Cables rise through the middle of a robot's base joint, and a standing tube must keep them apart from the grease and gears round them. Measure from the underside of the fixed reducer carrier, on the joint's axis. The base below has a seat 58 mm wide and 3 mm deep under the carrier. The carrier's bore is 48 mm up to 33 mm. Above that a hollow shaft of 50 mm bore spins at up to about 1,100 rpm. From 92 to 99 mm a 45 mm lip seal in the turret swings ±170° on the tube at up to 210°/s. A plastic liner of 39.6 mm goes inside. Grease must not get down past the carrier's bore. The yearly need is 1,500 tubes.

A lip seal needs a hard, smooth track, so the tube is C45, hardened where the seal runs and ground there. It is turned from drawn tube whose 40 mm bore stays as it comes, since only the liner touches it.

The outside is 45 mm, which leaves a 2.5 mm wall and 2.5 mm of air to the spinning shaft. It ends at 101 mm, just past the seal. The turret is lowered over the tube with the seal already in it, lip first. A 0.5 mm chamfer at the top would leave an end 44 mm wide, which can catch the lip and fold it back. So the top has a smooth lead-in of 20°, from 45 mm at a height of 96.2 mm to 41.5 mm at the end, where a 0.3 mm chamfer in the bore leaves a rim 0.45 mm thick. The lip runs below that, at about 93 mm.

At the foot a flange, 58 mm across and 3 mm thick, fills the seat in the base and centres the tube there, with 0.04 mm of play. The carrier clamps it, so it needs no screws. The next 10 mm are 47.86 mm thick and stand in the carrier's bore with 0.14 mm of play, so they don't fight the flange over the centre. An O-ring groove in that length shuts the grease's way down. Its root is at 44.8 mm, which still leaves a 2.4 mm wall.

CAD program (CadQuery, mm):

```python
"""Cable tube, flange down. Z counts from the underside of the robot's base; the carrier's underside is at z = 227."""

import cadquery as cq

LEAD = 0.5
TIP_LEAD = 0.3  # the bore's chamfer in the thin tip
PILOT_PLAY = 0.04
COVER_PLAY = 0.14
GROOVE_W, GROOVE_DEPTH = 2.7, 1.6  # squeezes an O-ring of 2 mm cord by 20%
TUBE_D = 45
TUBE_BORE = 40
TUBE_RING_Z = 233
TUBE_FLANGE_D = 58
TUBE_TOP = 328
TUBE_TIP_D, TUBE_TIP_L = 41.5, 4.8  # a smooth lead-in of 20 degrees, which spreads the seal's lip as the turret comes down
J1_RV_BORE = 48
J1_RV_Z = 227

bottom = J1_RV_Z - 3
shoulder = TUBE_RING_Z + 4
flange_r = (TUBE_FLANGE_D - PILOT_PLAY) / 2
spigot_r = (J1_RV_BORE - COVER_PLAY) / 2
bore_r = TUBE_BORE / 2

# The (r, z) corners of the turned piece, with a lead-in chamfer on each square outer edge
CABLE_TUBE = [
    (bore_r + LEAD, bottom),
    (flange_r - LEAD, bottom),
    (flange_r, bottom + LEAD),
    (flange_r, J1_RV_Z - LEAD),
    (flange_r - LEAD, J1_RV_Z),
    (spigot_r, J1_RV_Z),
    (spigot_r, shoulder - LEAD),
    (spigot_r - LEAD, shoulder),
    (TUBE_D / 2, shoulder),
    (TUBE_D / 2, TUBE_TOP - TUBE_TIP_L),
    (TUBE_TIP_D / 2, TUBE_TOP),
    (bore_r + TIP_LEAD, TUBE_TOP),
    (bore_r, TUBE_TOP - TIP_LEAD),
    (bore_r, bottom + LEAD),
]

# The groove for an O-ring in the spigot
groove_root = J1_RV_BORE - 2 * GROOVE_DEPTH
groove = (
    cq.Workplane("XY", origin=(0, 0, TUBE_RING_Z - GROOVE_W / 2))
    .circle(groove_root / 2 + 2)
    .circle(groove_root / 2)
    .extrude(GROOVE_W)
)

result = (
    cq.Workplane("XZ")
    .polyline(CABLE_TUBE)
    .close()
    .revolve(360, (0, 0, 0), (0, 1, 0))
    .cut(groove)
)
```
